Hidden in a pipette's housing, this part passes the thumb's push from the ejector key to two rods. Up to 40 N, 5 mm down, then a firm stop on a fixed plate.

Datum: pipette axis, z = 0 on that plate, front is -y; heights at rest. Rods: Ø2, knurled, at (±7, -6.8), tops at z = 6.5. Springs of Ø3.2 round them push up at z = 1.5, 5 N together. The housing's ceiling is at z = 7.5 and must stop the return; its opening is 16.6 mm wide. Behind is a fixed collar of Ø24.4.

The key sits at z = 20.1 with Ø1.7 pegs, 4 long, at (±5, -13.3). Its two barbed legs, 5.9 mm over their outsides, reach down at y -14.7 to -12.9 and catch upward at z = 15.1.

A fixed guide, 5.6 wide and 4 high, and a slider, 3.4 wide and reaching z = 13.5, stand in the middle and must stay clear throughout. The plate itself is 10.9 mm wide at the front and 9.6 mm level with the rods, and whatever hangs below z = 5 has to pass down beside it. 50,000 a year.

The yoke has to straddle the guide and slider, so it is an arch: a crescent-shaped skirt with a slot 6.2 mm wide up its middle. The slot ends at z = 18.8, which still clears the slider after 5 mm of travel.

Acetal suits a part that slides in the housing and holds a snap fit, and it moulds in one piece with the core rising through the slot.

Arms lead back from the skirt to the rods. Their holes are Ø1.98, so the knurls hold, and blind: a 1 mm roof takes each rod's 20 N, about 3 MPa in shear.

Beside the slot the underside lies at z = 5, so it lands flat on the plate after exactly 5 mm. Outside each rod an ear reaches x = 9.4, 1.1 mm past the edge of the housing's opening, and stops the return at the ceiling.

The key's pegs enter two holes, and its barbs catch under ledges 0.5 mm deep.

CAD program (CadQuery, mm):

```python
"""Ejector yoke.

Heights count from the housing's lower rim: the brief's z = 0, the top of the fixed plate (the bridge), is 80.5 here.
"""

import cadquery as cq

DRAFT = 0.6
PIN_PRESS = 0.01
CEILING = 88
COLLAR_R = 12.2
BARB = 0.4
PLATFORM = 55
PLATE = 2
BRIDGE_Z = 78.5
EJECTOR_SPRING = (0.4, 3.2, 30, 34, 27)
LOCK_TRAVEL = 2.5
LOCK_ARM = 91.5
EJECT, EJECTOR_D, EJECTOR_L, EJECTOR_Z, RODS = 5, 2, 98, -11, [(-7, -6.8), (7, -6.8)]  # rods of drawn wire, yield 500 MPa
YOKE_Z, YOKE_TOP, SKIRT_Y, SKIRT_R, SLOT_W = PLATFORM + EJECTOR_SPRING[4], 100.6, -9.2, 8.1, 6.2
EAR_L, EAR_W = 2.4, 3  # an ear beside each rod meets the handle's ceiling when the key flies back
SLOT_TOP = LOCK_ARM + LOCK_TRAVEL + EJECT + 0.3
KEY_PEGS = [(-5, -13.3), (5, -13.3)]
PEG_R = 0.8
KEY_LEG_Y = -14.7
KEY_CATCH = YOKE_TOP - 5


def pins(places, radius, start, end):
    """Upright round pins from one height to another."""
    return cq.Workplane("XY", origin=(0, 0, start)).pushPoints(places).circle(radius).extrude(end - start)


skirt = (
    cq.Sketch()
    .push([(0, SKIRT_Y)])
    .circle(SKIRT_R)
    .reset()
    .circle(COLLAR_R + 0.25, mode="s")
    .vertices()
    .fillet(0.35)
    .reset()
)
yoke = cq.Workplane("XY", origin=(0, 0, CEILING)).placeSketch(skirt).extrude(YOKE_TOP - CEILING, taper=DRAFT)

# arms to the rods
base = cq.Workplane("XY", origin=(0, 0, YOKE_Z))
arm_h = CEILING - YOKE_Z
ears = [(x + (EAR_L / 2 if x > 0 else -EAR_L / 2), y) for x, y in RODS]
arms = (
    base.placeSketch(skirt).extrude(arm_h)
    .union(pins(RODS, EJECTOR_D / 2 + 0.85, YOKE_Z, CEILING))
    .union(base.pushPoints([(x, y - 2.3) for x, y in RODS]).rect(1.8, 4.6).extrude(arm_h))
    .union(base.pushPoints(ears).rect(EAR_L, EAR_W).extrude(arm_h))
)
yoke = yoke.union(arms)

# room for the lock slider and the bridge
land = BRIDGE_Z + PLATE + EJECT
side = [(5.9, YOKE_Z - 1), (5.8, land), (SLOT_W / 2, land), (SLOT_W / 2 - 0.15, SLOT_TOP)]
yoke = yoke.cut(
    cq.Workplane("XZ", origin=(0, -9, 0))
    .polyline(side + [(-x, z) for x, z in side[::-1]])
    .close()
    .extrude(10)
)

yoke = yoke.cut(pins(RODS, EJECTOR_D / 2 - PIN_PRESS, YOKE_Z, EJECTOR_Z + EJECTOR_L))
for width, top in ((SLOT_W - 0.3, YOKE_TOP), (SLOT_W + 2 * BARB, KEY_CATCH)):  # way in for the key's legs, and their ledges
    yoke = yoke.cut(
        cq.Workplane("XY", origin=(0, KEY_LEG_Y - 0.1, YOKE_Z))
        .box(width, 4, top - YOKE_Z, centered=(True, False, False))
    )
yoke = yoke.cut(pins(KEY_PEGS, PEG_R, YOKE_TOP - 4.5, YOKE_TOP))

result = yoke
```
